Three of these, 60,000 a year, fasten a strut's aluminium top plate under a car's spring tower, and since nobody can reach a spanner to the underside, they must neither turn nor drop out while a nut is run on from above. The plate is 10 mm thick; its 10.5 mm hole starts from a seat 17 mm across and 2 mm deep in the underside, and a spring seat's edge passes 9 mm from the hole's axis. Above the plate come 4 mm of sheet and an M10 x 1.25 nut 10 mm high, with 40 mm free over the plate; each stud takes 2.8 kN of pull, in road salt.

At this volume a headed and thread-rolled part wins over turning. It is 23MnB4 bolt steel, hardened to class 8.8 and zinc plated. The 2.8 kN pull is only 46 MPa on the thread, so the nut's clamp governs the strength.

The head is 16.5 mm across and 3 mm thick. It fits the plate's seat, stands 1 mm proud and passes the spring seat with 0.75 mm to spare. It takes the pull, so the press fit only has to stop turning and falling.

That is the job of a 7 mm band under the head, 10.6 mm across before knurling and 10.9 over its crests. It ends 1 mm below the plate's upper face, so nothing holds the sheet off.

At 32 mm under the head, the stud stands 24 mm above the plate: 14 for sheet and nut, and 10 to find the holes by. The tip tapers to 8 mm to start the nut.

The model, in CadQuery:

```python
"""Stud."""

import cadquery as cq

STUD_D = 10
STUD_L = 32
STUD_POINT = 1.5
STUD_HEAD_D = 16.5
STUD_HEAD_H = 3
KNURL_D, KNURL_L = 10.6, 7  # a plain round for the knurl, whose crests stand at 10.9

result = (
    cq.Workplane("XZ")
    .polyline([
        (0, -STUD_HEAD_H),
        (STUD_HEAD_D / 2, -STUD_HEAD_H),
        (STUD_HEAD_D / 2, 0),
        (KNURL_D / 2, 0),
        (KNURL_D / 2, KNURL_L),
        (STUD_D / 2, KNURL_L + 1),
        (STUD_D / 2, STUD_L - STUD_POINT),
        ((STUD_D - 2) / 2, STUD_L),
        (0, STUD_L),
    ])
    .close()
    .revolve(360, (0, 0, 0), (0, 1, 0))
    .faces("<Z")
    .edges()
    .fillet(1)
)
```
